A drone's 2.4 kg battery is pushed in from the rear by hand, often without looking. This part guides it, carries it at up to 2 g, and aligns it with its plug.

Datum: hub centre on the belly plate that the part stands on; x right as seen from in front of the drone, y aft, z up, in mm.
- Pack: 128 wide, underside at z 5, front face at y -78 when latched. It may go 0.5 deeper.
- Pack sockets: 8.8 diameter at (±52, z 22), 13 deep.
- Plug: body 22 x 11 at (0, z 22), fitted from the front, screws at x ±16. It needs 0.8 of float each way. Its poles reach y -70.5, and must not meet the pack before it is aligned.
- Two foam pads, 20 x 16 x 6, at x ±32 press the pack aft and are squeezed to 4.
- M3 fixings: (±50, -50), (±50, 76) from above; (±31, -75) from below.
- Screw heads on the plate, 7.6 x 2.2, at (±47.3, ±20) and (±67.3, ±20).

100 a year.

Runners, guides, pins and bulkhead in one piece keep pack and plug in line, and sintered PA12 makes them together without a mould.

The pack slides on two 7 mm runners whose last 14 mm ramp down. Side guides with 0.3 mm of play flare open at the same place, so the pack finds its way in.

The 8 mm guide pins are 16 mm long with coned tips. Their full diameter enters the pack 1.5 mm before the poles meet, so the plug never does the aligning. A collar on each pin stops the pack 0.5 mm beyond its latched place.

The bulkhead is 4 mm thick, with small gussets in front against tipping. Its window stands 0.8 mm clear of the plug all round, which gives the float.

Under the four screws from above the nylon is 3 mm thick and bored 4.6 mm for metal sleeves, because clamped nylon creeps. Recesses in the underside clear the plate's screw heads.

The model, in build123d:

```python
"""Battery tray. Two ramped runners with flared guides, and the bulkhead that carries plug, guide pins and buffers."""

import math
from build123d import *

LIMITER_D = 4.5  # spacers that carry a screw's clamp through something soft
SHEET_T = 2
BELLY_Z = 325
SHELL_Z = BELLY_Z + SHEET_T
INSERT_D = 4
INSERT_BOSS = 9
PACK_HALF = 64
PACK_FRONT = -78
PACK_Z = 332
PACK_PLAY = 0.3
PLUG, PLUG_Z, PLUG_FLANGE, PLUG_HOLES = (22, 11), 349, (42, 15, 4), (-16, 16)  # 150 A class; it lies low, so that the pack goes in one way up only
PLUG_FLOAT = 0.8
RUNNER_X, RUNNER_W, TRAY_WALL, GUIDE_H, GUIDE_T = 31, 7, 4, 16, 2
BULKHEAD_Y, TRAY_END, RAMP_L, PACK_STOP = -82, 110, 14, 0.5  # the pack can go this much deeper than the latches hold it
TRAY_SLEEVE = (3.2, LIMITER_D, 3)  # as long as the nylon under a tray screw's head is thick
TRAY_FEET = [(x, -75) for x in (-RUNNER_X, RUNNER_X)]  # screws that keep the bulkhead from tipping
DOWEL_X, DOWEL_D, DOWEL_L = 52, 8, 16  # guide pins that locate the pack before its poles meet
SKID_X = 203
FOOT_D = 25
SKID_Z = FOOT_D / 2
SPLAY = 25
LEG_X = SKID_X - (BELLY_Z - SKID_Z) * math.tan(math.radians(SPLAY))
SOCKET_HOLES = [(x, y) for x in (-10, 10) for y in (-20, 20)]  # M4
HANGERS = [(x, y) for x in (-50, 50) for y in (-50, 76)]
UP = (Align.CENTER, Align.CENTER, Align.MIN)
DOWN = (Align.CENTER, Align.CENTER, Align.MAX)


def outline(points, plane=Plane.XY, inset=0, radius=0):
    """A polygon on a plane, drawn in by inset, its corners rounded."""
    with BuildSketch(plane) as sketch:
        Polygon(*points, align=None)
        if inset:
            offset(amount=-inset, kind=Kind.INTERSECTION)
        if radius:
            fillet(sketch.vertices(), radius)
    return sketch.sketch


def level(z):
    return Plane.XY.offset(z)


def bore(plane, points, d, depth):
    """Flat-bottomed holes that go from a plane into the piece."""
    with Locations(plane), Locations(*points):
        Cylinder(d / 2, depth, align=DOWN, mode=Mode.SUBTRACT)


def underside(z):
    """A plane that looks down; its y runs against the piece's."""
    return Plane(origin=(0, 0, z), x_dir=(1, 0, 0), z_dir=(0, 0, -1))


LEG_SCREWS = [(s * (LEG_X + x), y) for s in (1, -1) for x, y in SOCKET_HOLES]

high, guide, top = PACK_Z - SHELL_Z, PACK_HALF + PACK_PLAY, PLUG_Z - SHELL_Z + 11
front, ramp = BULKHEAD_Y - TRAY_WALL, TRAY_END - RAMP_L
wall = Plane(origin=(0, BULKHEAD_Y, PLUG_Z - SHELL_Z), x_dir=(1, 0, 0), z_dir=(0, 1, 0))
with BuildPart() as part:
    with BuildSketch():
        with Locations(*[(math.copysign((RUNNER_X + guide + GUIDE_T) / 2, x), y) for x, y in HANGERS]):
            Rectangle(guide + GUIDE_T - RUNNER_X, 14)
        with Locations(*TRAY_FEET):
            Circle(INSERT_BOSS / 2)
    extrude(amount=high)
    with Locations((0, front, 0)):
        Box(2 * (guide + GUIDE_T), TRAY_WALL, top, align=(Align.CENTER, Align.MIN, Align.MIN))
    for side in (1, -1):
        extrude(outline([(front, 0), (TRAY_END, 0), (TRAY_END, 1), (ramp, high), (front, high)], Plane.YZ.offset(side * RUNNER_X)), RUNNER_W / 2, both=True)
        inner = [(guide, front), (guide, ramp), (guide + GUIDE_T, TRAY_END)]
        extrude(outline([(side * x, y) for x, y in [(x + GUIDE_T, y) for x, y in inner] + inner[::-1]][::side]), GUIDE_H)
        extrude(outline([(front + 1, 0), (front - 10, 0), (front + 1, top - 2)], Plane.YZ.offset(side * (PLUG_FLANGE[0] / 2 + 4.5))), 1.2, both=True)
    # Guide pins, each with the collar that stops the pack
    with Locations(wall), Locations((DOWEL_X, 0), (-DOWEL_X, 0)):
        Cylinder(DOWEL_D / 2 + 3, PACK_FRONT - PACK_STOP - BULKHEAD_Y, align=UP)
        Cylinder(DOWEL_D / 2, DOWEL_L - 3, align=UP)
        with Locations((0, 0, DOWEL_L - 3)):
            Cone(DOWEL_D / 2, DOWEL_D / 2 - 1.5, 3, align=UP)
    with BuildSketch(wall):
        RectangleRounded(PLUG[0] + 2 * PLUG_FLOAT, PLUG[1] + 2 * PLUG_FLOAT, 2)
    extrude(amount=-TRAY_WALL, mode=Mode.SUBTRACT)
    bore(wall, [(x, 0) for x in PLUG_HOLES], INSERT_D, TRAY_WALL)
    bore(level(high), TRAY_FEET, INSERT_D, high)
    bore(underside(0), LEG_SCREWS, 9, 3)
    bore(level(high), HANGERS, 6.4, high - TRAY_SLEEVE[2])
    bore(level(high), HANGERS, LIMITER_D + 0.1, high)

result = part.part
```
